- Job: hinge between a pruner blade's tail and the two links that pull it.
- Stack, from one side: link 2.5 mm, gap 0.2 mm, blade 5 mm, gap 0.2 mm, link 2.5 mm. All holes are 6.1 mm.
- The joint must stay free however hard its fastening is tightened, and must come apart with hand tools for blade changes and adjustment.
- Load: 4.2 kN from the blade, shared by the links; 6.3 kN as an overload.
- Motion: swings with the blade through 57°. On one side, the hook's back edge comes within about 17 mm of the bolt's centre.
- Rain, sap and grit; 20,000 a year.

A shoulder bolt keeps the joint free: the washer and locknut seat on the end of the shank, not on the links. The shank is 10.6 mm long for a 10.4 mm stack, and 5.98 mm across for 0.12 mm of play in the holes.

Bending governs. Each link pulls 2.1 kN about 2.7 mm from the blade's reaction, so 5.7 N m/21 mm³ = 270 MPa, and 405 MPa at the overload. I cold head the bolt in 23MnB4, roll the thread and harden it to class 10.9, which yields at about 900 MPa.

The thread is M4, which leaves a shoulder for the washer, and it carries no cutting load. A plain head, 9.5 mm across and 2 mm high, keeps the joint slim. A 0.8 mm slot in the thread's tip holds the bolt while the nut is turned.

CAD program (FreeCAD, mm):

```python
"""Tail bolt."""

import FreeCAD as App
import Part
from FreeCAD import Vector

M4 = 4
END_CHAMFER = 0.4
BOLT_PLAY = 0.12
PIN_HOLE_D = 6.1
LINK_T = 2.5
LINK_PLAY = 0.2
BLADE_T = 5
TAIL_HEAD = (9.5, 2)
TAIL_SHANK_D, TAIL_SHANK_L = PIN_HOLE_D - BOLT_PLAY, BLADE_T + 2 * (LINK_T + LINK_PLAY) + 0.2
TAIL_THREAD_L, TIP_SLOT = 8, (0.8, 1.2)  # the slot holds the bolt while its nut is tightened


def stem(shank_d, shank_l, thread_d, thread_l):
    """A shoulder bolt below its head."""
    shank = Part.makeCylinder(shank_d / 2, shank_l, Vector(0, 0, -shank_l))
    thread = Part.makeCylinder(thread_d / 2, thread_l, Vector(0, 0, -shank_l - thread_l))
    return shank.fuse(thread)


head = Part.makeCylinder(TAIL_HEAD[0] / 2, TAIL_HEAD[1])
top_edges = [e for e in head.Edges if e.CenterOfMass.z > TAIL_HEAD[1] - 0.01]
head = head.makeChamfer(END_CHAMFER, top_edges)

bolt = head.fuse(stem(TAIL_SHANK_D, TAIL_SHANK_L, M4, TAIL_THREAD_L))

slot = Part.makeBox(
    M4 + 1,
    TIP_SLOT[0],
    TIP_SLOT[1],
    Vector(-(M4 + 1) / 2, -TIP_SLOT[0] / 2, -TAIL_SHANK_L - TAIL_THREAD_L),
)
bolt = bolt.cut(slot).removeSplitter()

result = bolt
Part.show(result)
```
